Something soft has to take the blow when an air cylinder's plate comes home, 5,000 pieces a year.

It sits on the flat end of a steel bolt head, 10 mm across flats. In the middle of that face is a socket 5.0 in diameter and 2.5 deep, with a groove 6.0 in diameter and 1.2 wide at its floor. The piece must hold there by itself, go in by hand, and come out again when worn.

The plate brings 0.16 J of motion, and 529 N of air pressure keeps pushing. The plate is flat aluminium, except that a slot's edge runs 2.7 mm below the bolt's axis. Behind the stop the pistons have 2.6 mm before they strike metal, so even a fully crushed piece must stop them first. Expect grease, paper dust and -10 to 60 °C.

Thickness comes first. The pistons have 2.6 mm in hand, so the disc is 2 mm thick: even squeezed flat it could not let them strike.

The disc is 9 mm across, just inside the bolt head's flats, to spread the load. Its rim is rounded to 0.5 mm, and the slot takes a little more of the contact, which leaves about 45 mm². The standing push is then 529 / 45 = 12 MPa. That calls for a hard, tough grade of thermoplastic polyurethane, which also stands grease.

A 5.4 mm stem is squeezed into the 5.0 mm socket. At its end a barb widens from 4.6 to 5.8 mm: the narrow tip finds the hole, and the wide edge springs out into the groove. The stem is 2.4 long, 0.1 short of the floor, so the disc seats on the head and not on its stem.

Injection moulding makes disc and barb in one shot, and the material is soft enough for the barb to strip out of the mould.

The model, in CadQuery:

```python
"""Stop pad. z = 0 lies on the bolt's head; the barbed stem points to -z."""

import cadquery as cq

PAD_D, PAD_T, PAD_R = 9, 2, 0.5  # polyurethane, 95 Shore A
PAD_SOCKET_D, PAD_SOCKET_DEPTH = 5, 2.5
PAD_STEM_D, PAD_STEM_L = PAD_SOCKET_D + 0.4, PAD_SOCKET_DEPTH - 0.1
PAD_BARB_D, PAD_BARB_L, PAD_TIP_D = 5.8, 1, 4.6  # catches in the groove at the socket's floor

pad = cq.Workplane("XY").circle(PAD_D / 2).extrude(PAD_T).faces(">Z").edges().fillet(PAD_R)
stem = cq.Workplane("XY").circle(PAD_STEM_D / 2).extrude(-(PAD_STEM_L - PAD_BARB_L))
barb = (
    cq.Workplane("XZ")
    .moveTo(0, -PAD_STEM_L)
    .lineTo(PAD_TIP_D / 2, -PAD_STEM_L)
    .lineTo(PAD_BARB_D / 2, -PAD_STEM_L + PAD_BARB_L)
    .lineTo(0, -PAD_STEM_L + PAD_BARB_L)
    .close()
    .revolve(360, (0, 0), (0, 1))
)

result = pad.union(stem).union(barb)
```
